This plate closes the top of a robot's lift. Datum: the quill's axis, y back, z 0 at the plate's underside.

The lift screw, 12 mm, comes up at (−44, 0). Its upper bearing, 8 × 22 × 7, has its lower face at z 2.8 and must be free to slide at least 0.5 mm each way. A brake, 37 across, sits above on three M2.5 screws on a 32 mm circle. Its lead passes down at (−44, 35). A rubber stop, 22 outside and 14 inside, is fixed beneath, round the screw, and pushes up with 520 N.

A 12 mm guide rod ends at (41, 11), 4 mm above z 0, with an M5 thread in its end. The column's M4 threads are at (±14, 42). The quill's 15 mm end can rise to z 1.6.

The cover around it leaves x ±64.8 and y −30 to 50, with corners of 21 mm radius. 300 a year.

Seats on both faces have to line up, so the bridge is milled from 6061-T6 plate on both sides. The bearing's seat is bored last, in soft jaws on the finished outline.

It is 10.5 mm thick. The seat is 9 mm deep from the top, which leaves the 7 mm bearing 1.3 mm of float below and 0.7 mm above, and the brake closes it. The 1.5 mm floor has a 14 mm hole for the screw and takes the stop's push. 520 N round a 22 mm edge, on a 2 mm lever, bends it with about 40 MPa.

The rod sits in a 4 mm deep seat from below and is pulled up by an M5 screw. A 17 mm hole clears the quill's end when the stop is squeezed.

The outline, 127 × 77 mm, nearly fills the cover and backs it up against knocks.

CAD program (build123d, mm):

```python
"""Bridge."""

import math
from collections import namedtuple
from build123d import *

UP = (0, 0, 1)
DOWN = (0, 0, -1)
UNDER = (Align.CENTER, Align.CENTER, Align.MAX)
PITCH = {2.5: 0.45, 3: 0.5, 4: 0.7, 5: 0.8, 6: 1, 8: 1.25}
CLEAR = {2.5: 2.9, 3: 3.4, 4: 4.5, 5: 5.5, 6: 6.6, 8: 9}
COUNTERBORE = {3: 6, 4: 7.5, 5: 9, 6: 11}
LEAD_IN = 0.5
TAP_RUN_OUT = 3  # pitches of core hole under a blind thread
REAM_STOCK, REAM_RUN_OUT = 0.2, 1
DOWEL_SLOT_RUN = 2
Bearing = namedtuple("Bearing", "bore outside width")
B608 = Bearing(8, 22, 7)
BRAKE_CIRCLE = 32
FRAME_WALL = 46
Z_SCREW_X = -44
ROD_AT, ROD_D, ROD_SEAT = (41, 11), 12, 4
STOP_BORE = 14
BRIDGE_FLOOR = 1.5
COLUMN_T = 8
BRAKE_LEAD = (Z_SCREW_X, 35)
BRIDGE_T, BRIDGE_SCREWS = 10.5, (-14, 14)
BRIDGE_OUTLINE = [(-63.5, -28, 21), (63.5, -28, 21), (63.5, 49, 21), (-63.5, 49, 21)]  # nearly fills the cover, and takes a knock on it
Holes = namedtuple("Holes", "kind d depth way at through head sink along", defaults=(False, 0, 0, None))  # way: the face's outward normal; along: a slot's direction


def tapped(size, depth, way, at, through=False):
    return Holes("tap", size, depth, way, at, through)


def clearance(size, depth, way, at, sink=0):
    return Holes("drill", CLEAR[size], depth, way, at, True, COUNTERBORE[size] if sink else 0, sink)


def drilled(d, depth, way, at, through=True):
    return Holes("drill", d, depth, way, at, through)


def bored(d, depth, way, at, through=False):
    return Holes("bore", d, depth, way, [at], through)


def mouths(holes, lift=0.0):
    """A place at each hole, looking out of it, so far above its mouth."""
    return [Location(Plane(Vector(p) + Vector(holes.way) * lift, z_dir=holes.way)) for p in holes.at]


def cut_dowel_slot(h):
    mouth = Plane(h.at[0], x_dir=h.along, z_dir=-Vector(h.way))
    for width, depth, taper in ((h.d, h.depth, 0), (h.d + 2 * LEAD_IN, 2 * LEAD_IN, 45)):
        with BuildSketch(mouth) as slot:
            SlotCenterToCenter(DOWEL_SLOT_RUN, width)
        extrude(slot.sketch, amount=depth, taper=taper, mode=Mode.SUBTRACT)


def cut_holes(table):
    for h in table.values():
        if h.kind == "slot":
            cut_dowel_slot(h)
            continue
        with Locations(*mouths(h)):
            Cylinder(h.d / 2, h.depth, align=UNDER, mode=Mode.SUBTRACT)
            if h.head:
                Cylinder(h.head / 2, h.sink, align=UNDER, mode=Mode.SUBTRACT)
            if h.kind == "tap" and not h.through:
                Cylinder((h.d - PITCH[h.d]) / 2, h.depth + TAP_RUN_OUT * PITCH[h.d], align=UNDER, mode=Mode.SUBTRACT)
            if h.kind == "ream":
                Cylinder((h.d - REAM_STOCK) / 2, h.depth + REAM_RUN_OUT, align=UNDER, mode=Mode.SUBTRACT)
            if h.kind in ("ream", "bore"):
                Cone(h.d / 2, h.d / 2 + LEAD_IN, LEAD_IN, align=UNDER, mode=Mode.SUBTRACT)


def outline(points):
    """A face through corners (x, y) or (x, y, radius)."""
    turning = sum(a[0] * b[1] - b[0] * a[1] for a, b in zip(points, [*points[1:], points[0]]))
    with BuildSketch() as sketch:
        Polygon(*[p[:2] for p in (points if turning > 0 else points[::-1])], align=None)
        for x, y, radius in [p for p in points if len(p) > 2 and p[2]]:
            fillet(sketch.vertices().sort_by_distance((x, y, 0))[0], radius)
    return sketch.sketch


def prism(points, plane, start, end, mode=Mode.ADD):
    """Extrudes an outline between two heights over a plane."""
    extrude(plane.offset(start) * outline(points), amount=end - start, dir=plane.z_dir, mode=mode)


def circle_of(d, angles, z=0.0, at=(0, 0)):
    return [(at[0] + d / 2 * math.cos(math.radians(a)), at[1] + d / 2 * math.sin(math.radians(a)), z) for a in angles]


BRIDGE_HOLES = {
    "quill": drilled(17, BRIDGE_T, DOWN, [(0, 0, 0)]),
    "screw": drilled(STOP_BORE, BRIDGE_T, DOWN, [(Z_SCREW_X, 0, 0)]),
    "brake lead": drilled(10, BRIDGE_T, DOWN, [(*BRAKE_LEAD, 0)]),
    "bearing seat": bored(B608.outside, BRIDGE_T - BRIDGE_FLOOR, UP, (Z_SCREW_X, 0, BRIDGE_T)),
    "rod": clearance(5, BRIDGE_T, DOWN, [(*ROD_AT, 0)]),
    "rod seat": bored(ROD_D, ROD_SEAT, DOWN, (*ROD_AT, 0)),
    "column": clearance(4, BRIDGE_T, DOWN, [(x, FRAME_WALL - COLUMN_T / 2, 0) for x in BRIDGE_SCREWS]),
    "brake": tapped(2.5, 6.5, UP, circle_of(BRAKE_CIRCLE, (0, 120, 240), BRIDGE_T, (Z_SCREW_X, 0))),
}
points = BRIDGE_OUTLINE
thickness = BRIDGE_T
holes = BRIDGE_HOLES

with BuildPart() as plate:
    prism(points, Plane.XY, 0, thickness)
    cut_holes(holes)

result = plate.part
```
